This is the first reduction after the rotor of a small timer motor: 4:1 in, and the driving side of a 2.5:1 stage out. It turns at 94 rpm on a fixed 2.02 mm steel pin.

Heights count from the plate that holds the pin; the cover is at 11.4 mm. The rotor's steel pinion has module 0.3, 10 teeth and a shift of +0.25. Its axis is 7.5 mm away, and it spans 1.0 to 7.5 mm. The driven acetal wheel has module 0.3, 40 teeth and a shift of -0.2. Its axis is 8.4 mm away, and it spans 3.15 to 4.65 mm. Pressure angles are 20°. Round the rotor's axis a rim 10 mm across stands 0.5 mm above the plate.

From 5.4 mm up, a loose arm with a 4 mm bore, its friction spring and a spacer ride on this part. Torque is 0.4 mN m, and about 1 mN m under overload. Grease, heated rooms, 20,000 a year.

The torque is so small that plastic teeth are ample: 0.4 mN m on a 2.4 mm pitch radius is 0.17 N. PA6 runs quietly on the steel pinion, and is unlike the acetal of the wheel it drives. Wheel, pinion and hub are one moulding.

The ratios and centres fix a 40-tooth wheel with a shift of -0.25 and a 16-tooth pinion with +0.2. Tip clearance is 0.075 mm, so the wheel can swell by 1%.

The body is 10.9 mm long, with 0.25 mm of play at each end. Its wheel starts 0.75 mm up the hub, to pass over the raised rim, and is 1.5 mm thick. The pinion is 2.8 mm long against a 1.5 mm mate, so end play never shortens the mesh. Beyond it a 3.8 mm hub carries the arm, spring and spacer.

The bore is 2.1 mm, 0.08 mm over the pin. The gate sits in a pocket 0.5 mm deep in the rear end, so its stub cannot touch the thrust face.

The model, in CadQuery:

```python
"""First cluster. z = 0 is its rear end, 0.25 mm above the plate that holds the pin.
Stations (_Z) count from the motor's rear face, 17.8 mm behind that plate."""

import math
import cadquery as cq


def polar(radius, angle):
    return radius * math.cos(math.radians(angle)), radius * math.sin(math.radians(angle))


FLOAT = 0.25  # end play at each thrust face
LEAD_IN = 0.2
ROOT_FILLET = 0.4  # inside corners of mouldings
CAN_L = 15.5
CUP_T = 0.8
CUP_H = 13.7
CARRIER_T = 1.5
CARRIER_Z = CAN_L + CUP_T
BOX_FLOOR_Z = CARRIER_Z + CARRIER_T
COVER_Z = CAN_L + CUP_H
STAGES = [
    (0.3, 10, 40, 0.25),
    (0.3, 16, 40, 0.2),
    (0.3, 16, 40, 0.2),
    (0.3, 16, 40, 0.2),
    (0.3, 17, 34, 0.2),
    (0.4, 12, 40, 0.3),
    (0.3, 16, 72, 0.2),
]
PINIONS = [(m, small, shift) for m, small, large, shift in STAGES]
WHEELS = [(m, large, -shift) for m, small, large, shift in STAGES]
PRESSURE_ANGLE, MOULDED_BACKLASH = 20, 0.04
LEVEL_Z = [18.8 + 2.15 * k for k in range(4)]  # rear faces of the clusters' wheels
CLUSTER_WHEEL_T, CLUSTER_PINION_L, CLUSTER_HUB_D, CLUSTER_BORE = 1.5, (2.8, 2.4, 2.4, 2), 3.8, 2.1
GATE_POCKET_W, GATE_POCKET_DEPTH = 1.8, 0.5
CLUSTER_Z = BOX_FLOOR_Z + FLOAT
CLUSTER_L = COVER_Z - FLOAT - CLUSTER_Z


def tip_diameter(module, teeth, shift):
    return module * (teeth + 2 + 2 * shift)


def gear_outline(z, module, teeth, shift, backlash=MOULDED_BACKLASH):
    """Involute spur gear with a tooth on +x, drawn at height z."""
    pressure = math.radians(PRESSURE_ANGLE)
    base = module * teeth / 2 * math.cos(pressure)
    tip = tip_diameter(module, teeth, shift) / 2
    root = tip - 2.25 * module
    foot = max(base, root)
    middle = (foot + tip) / 2

    def half_tooth(radius):
        roll = math.acos(min(base / radius, 1))
        at_pitch = (math.pi / 2 + 2 * shift * math.tan(pressure) - backlash / module) / teeth
        return math.degrees(at_pitch + math.tan(pressure) - pressure - math.tan(roll) + roll)

    pitch = 360 / teeth
    outline = cq.Workplane("XY", origin=(0, 0, z)).moveTo(*polar(root, -half_tooth(foot)))
    for a in [i * pitch for i in range(teeth)]:
        if foot > root:
            outline = outline.lineTo(*polar(foot, a - half_tooth(foot)))
        outline = (
            outline
            .threePointArc(polar(middle, a - half_tooth(middle)), polar(tip, a - half_tooth(tip)))
            .threePointArc(polar(tip, a), polar(tip, a + half_tooth(tip)))
            .threePointArc(polar(middle, a + half_tooth(middle)), polar(foot, a + half_tooth(foot)))
        )
        if foot > root:
            outline = outline.lineTo(*polar(root, a + half_tooth(foot)))
        outline = outline.threePointArc(polar(root, a + pitch / 2), polar(root, a + pitch - half_tooth(foot)))
    return outline.close()


def drafted(length, angle=1):
    return length * math.tan(math.radians(angle))


k = 0

wheel, hub = LEVEL_Z[k] - CLUSTER_Z, CLUSTER_HUB_D / 2
pinion = wheel + CLUSTER_WHEEL_T
top = pinion + CLUSTER_PINION_L[k]
outline = [(0, 0), (hub - drafted(wheel, 0.6), 0), (hub, wheel), (2 * hub, wheel), (hub, pinion), (hub, top), (hub - drafted(CLUSTER_L - top, 0.6), CLUSTER_L), (0, CLUSTER_L)]
hub_root = cq.selectors.BoxSelector(
    (-hub - 0.1, -hub - 0.1, wheel - 0.1), (hub + 0.1, hub + 0.1, wheel + 0.1), boundingbox=True
)

cluster = (
    cq.Workplane("XZ")
    .polyline(outline)
    .close()
    .revolve(360, (0, 0, 0), (0, 1, 0))
    .edges(hub_root)
    .fillet(ROOT_FILLET)
    .union(gear_outline(wheel, *WHEELS[k]).extrude(CLUSTER_WHEEL_T))
    .union(gear_outline(pinion, *PINIONS[k + 1]).extrude(top - pinion))
    .faces("<Z")
    .workplane(origin=(0, 0, 0))
    .cskHole(CLUSTER_BORE, CLUSTER_BORE + 2 * LEAD_IN, 90)
    .cut(cq.Workplane("XY").box(CLUSTER_HUB_D, GATE_POCKET_W, GATE_POCKET_DEPTH, centered=(False, True, False)))
)

result = cluster
```
